Beside the right-hand rail of a switchgear cabinet, a ramp pushes 18 mm inward while the earthing switch is closed, and this part must take that push between y 324 and 358 and hand it to a 10 mm interlock bolt at y 280 (x from the breaker truck's middle, y back from its front beam, z up from the wheel flanges). The bolt has a flat underside at z 18 with M4 threads at x 279 and 290, and a spring pushes it outward with 11 to 19 N; the chassis wall, x 297 to 300, has an opening from y 323 to 359 and z 13.5 to 18.5, and the rear wheel begins at y 362. The earthed truck must still roll off the ramp and back onto it; 1,500 a year, indoors.

The truck can only roll off the ramp if the pushed part never sinks into the chassis. The nose therefore stands out 19 mm from the wall, to x 319, and after the 18 mm stroke 1 mm is still outside. Its corners are rounded to 6 mm, so that it slides on and off the ramp in either direction.

The nose is 34 mm wide, with 1 mm of play on each side in the opening, and ends 4 mm ahead of the wheel.

Inside the wall a 24 mm wide strip leads forward to the bolt. Its outer edge rests against the wall and stops the spring's outward push, so no other stop is needed. The ramp pushes 61 mm to one side of the bolt, but 19 x 61 / (4 x 24² / 6) is only 3 MPa.

That makes it a flat piece of 4 mm S235, laser cut, with two 4.5 mm holes for the M4 screws and a yellow zinc surface.

CAD program (CadQuery, mm):

```python
"""Earthing plate. Rests against the inside of the tray's wall; its nose stands out ahead of the rear wheel.
x and y are the truck's; z = 0 is the plate's underside, which lies at z 14 in the truck."""

import cadquery as cq

CHASSIS_T = 3
TRAY_HALF = 300
BAR_LOW = 11
BAR_TOP = 31
EARTHING = (280, (BAR_LOW + BAR_TOP) / 2)
EARTHING_TRAVEL = 18
EARTHING_NOSE_Y, EARTHING_NOSE_X, EARTHING_PLATE_T = (324, 358), TRAY_HALF + EARTHING_TRAVEL + 1, 4
EARTHING_SEAT = (273, TRAY_HALF - CHASSIS_T)
EARTHING_SCREW_X = (279, 290)

(inner, wall), (front, rear), root = EARTHING_SEAT, EARTHING_NOSE_Y, EARTHING[0] - 8
plate = (
    cq.Workplane("XY")
    .polyline([
        (inner, root),
        (wall, root),
        (wall, front),
        (EARTHING_NOSE_X, front),
        (EARTHING_NOSE_X, rear),
        (inner, rear),
    ])
    .close()
    .extrude(EARTHING_PLATE_T)
    .edges("|Z and <X and >Y").fillet(12)
    .edges("|Z and >X").fillet(6)
    .edges("|Z and <Y").fillet(3)
    .faces(">Z").workplane(origin=(0, 0, 0))
    .pushPoints([(x, EARTHING[0]) for x in EARTHING_SCREW_X])
    .hole(4.5)
)

result = plate
```
